The column of a bench pipetting machine needs a front that hides the lift but lets the head's two arms travel. It carries none of the lift's force.

Heights are from the base, x from the middle. The arms are 83 mm high and fill x 74 to 84 on each side; their lower edges travel between 130.5 and 220 mm. They are pushed in from the front after this part is fitted from above. A shutter on the lift's carriage, 6.5 mm behind this part, closes the arms' openings below them; above them, the housing's hood hides the openings.

Two sills, 20 mm wide and 34 mm high, run through at x ±58, and sensor cables cross on the base at x 0. M3 threads face it at (±76, 40) in the stage and (±88, 18) in the plinth, both in front, and at (±40, 326) in the bridge behind. The bridge's face is 2 mm behind the stage's, and its top is at 332 mm. The housing's walls are 197.6 mm apart. Surfaces are wiped with 70% ethanol. Make 300 a year.

This is a flat cover with openings, so it is laser cut from 2 mm aluminium 5052-H32 and anodised. The thickness fills the 2 mm step between stage and bridge, so the sheet lies flat against both.

It is 197 mm wide, 0.3 mm clear of the housing on each side, and 332 mm high, level with the bridge's top.

Each arm has a closed slot, 15 mm wide, from 113 to 315 mm. It leaves 1 mm outside the arm and 4 mm inside. The slot's round ends begin at 120.5 and 307.5 mm, while the arm stays between 130.5 and 303 mm, so its square corners never reach them.

The sills pass through notches 22 mm wide and 35 mm high, with 1 mm of clearance. These are open at the bottom, which lets the sheet drop over the sills from above. A third notch, 14 x 11 mm, passes the cables. Six 3.4 mm holes take M3 screws.

CAD program (build123d, mm):

```python
"""Column face, drawn lying down: Y is the height from the base, and Z runs forward from the side that lies on the bridge."""

from build123d import *

CUT, SIDES = Mode.SUBTRACT, (-1, 1)
CLEARANCE = {2.5: 2.7, 3: 3.4, 4: 4.5, 5: 5.5, 6: 6.6}


def pairs(x, *others):
    return [(side * x, other) for side in SIDES for other in others]


FOOT_H = 18
BASE_T = 12
BASE_TOP = FOOT_H + BASE_T
FACE_W, FACE_T, FACE_LOW, FACE_HIGH_X = 197, 2, pairs(76, 40), 40
SLOT_X, SLOT_W, SLOT_H = 77.5, 15, (113, 315)
WIRE_WAY = (14, 11)
PLINTH_H = 36
PLINTH_NUTS = pairs(88, 18)
SPIGOT_H = 2
SILL_W = 20
SILL_H = PLINTH_H - SPIGOT_H
SILL_TOP = BASE_TOP + SILL_H
UPRIGHT_X = 58
UPRIGHT_H = 286
BRIDGE_Z = SILL_TOP + UPRIGHT_H
BRIDGE_T = 12
BRIDGE_TOP = BRIDGE_Z + BRIDGE_T
BRIDGE_EDGE_SCREWS = pairs(FACE_HIGH_X, BRIDGE_Z + BRIDGE_T / 2 - BASE_TOP)

with BuildPart() as face:
    with BuildSketch():
        Rectangle(FACE_W, BRIDGE_TOP - BASE_TOP, align=(Align.CENTER, Align.MIN))
        with Locations(*pairs(SLOT_X, sum(SLOT_H) / 2)):
            SlotOverall(SLOT_H[1] - SLOT_H[0], SLOT_W, rotation=90, mode=CUT)
        with Locations(*FACE_LOW, *PLINTH_NUTS, *BRIDGE_EDGE_SCREWS):
            Circle(CLEARANCE[3] / 2, mode=CUT)
        RectangleRounded(WIRE_WAY[0], 2 * WIRE_WAY[1], 2, mode=CUT)
        with Locations(*pairs(UPRIGHT_X, 0)):
            RectangleRounded(SILL_W + 2, 2 * SILL_H + 2, 1, mode=CUT)
    extrude(amount=FACE_T)

result = face.part
```
